Low-pressure helium leaves a motor housing through this fitting and enters a bought hose coupling. Zero is the housing's outer face. It has an M20 × 1.5 thread 16.5 mm deep, with a pocket around it 24.5 mm across and 1.5 mm deep for an O-ring. The coupling's back must sit 9 mm out from the face. It has a 7/8-20 UNEF internal thread for its first 10.5 mm and then a smooth 20 mm bore, down to 17.5 mm, for a radial seal with a 1.8 mm cord. About 7 g/s flows at 8 bar, with 19 bar as the limit. Fitters turn the hose nut hard and need something to hold against. We build 300 a year.

A second spanner has to hold this piece while the hose nut turns, so I turn it from 304 hexagon bar, 32 mm across flats. The coupling goes onto its stud with strong threadlocker, so that the spanner holds both ways: on a dry thread, undoing the hose nut could unscrew the coupling instead and let out the helium. The hexagon is 9 mm long, which sets the coupling's distance. It also covers the 24.5 mm pocket with almost 4 mm of metal all round, so the joint closes metal to metal.

Towards the housing is an M20 × 1.5 nipple, 14 mm long, which stops before the thread's end. Towards the coupling is a 7/8-20 stud, 10 mm long, and then a plain nose of 19.92 mm reaching to 17 mm. The nose's groove has a 17.2 mm root and squeezes the 1.8 mm cord by about a fifth. Both threads have a 2.5 mm relief at the root, so the shoulders seat fully.

A 10 mm bore runs right through. The thinnest wall, under the groove, is still 3.6 mm.

CAD program (CadQuery, mm):

```python
"""Return adapter."""

import math
import cadquery as cq

spigot_play = 0.08
edge = 0.5
line_d = 10
return_af = 32
return_hex_l = 9
nipple_d = 20
nipple_pitch = 1.5
nipple_l = 14
nipple_relief = 2.5
stud_d, stud_pitch, stud_l = 22.2, 1.27, 10  # 7/8-20 UNEF, for the back of a size 8 coupling of the 5400 type
nose_d, nose_l, nose_groove, nose_root_d, nose_gland_w = 20, 17, 13.5, 17.2, 2.4  # its seal, an O-ring AS568-017


def step(d, z0, z1):
    return cq.Workplane("XY", origin=(0, 0, z0)).circle(d / 2).extrude(z1 - z0)


def groove(root_d, outer_d, z, width):
    return (
        cq.Workplane("XY", origin=(0, 0, z - width / 2))
        .circle(outer_d / 2)
        .circle(root_d / 2)
        .extrude(width)
    )


def hexagon(af, z0, z1):
    return (
        cq.Workplane("XY", origin=(0, 0, z0))
        .polygon(6, af / math.cos(math.pi / 6))
        .extrude(z1 - z0)
    )


def nipple(d, pitch, root, tip, end_d):
    relief_end = root + math.copysign(nipple_relief, tip - root)
    thread = step(d, relief_end, tip).edges(">Z" if tip > root else "<Z").chamfer((d - end_d) / 2)
    return thread.union(step(d - 1.6 * pitch, root, relief_end))


def coupling_stud(root):
    nose = (
        step(nose_d - spigot_play, root, root + nose_l)
        .edges(">Z")
        .chamfer(edge)
        .cut(groove(nose_root_d, nose_d, root + nose_groove, nose_gland_w))
    )
    return nipple(stud_d, stud_pitch, root, root + stud_l, nose_d - spigot_play).union(nose)


result = (
    hexagon(return_af, 0, return_hex_l)
    .union(nipple(nipple_d, nipple_pitch, 0, -nipple_l, nipple_d - 2))
    .union(coupling_stud(return_hex_l))
    .cut(step(line_d, -nipple_l, return_hex_l + nose_l))
)
```
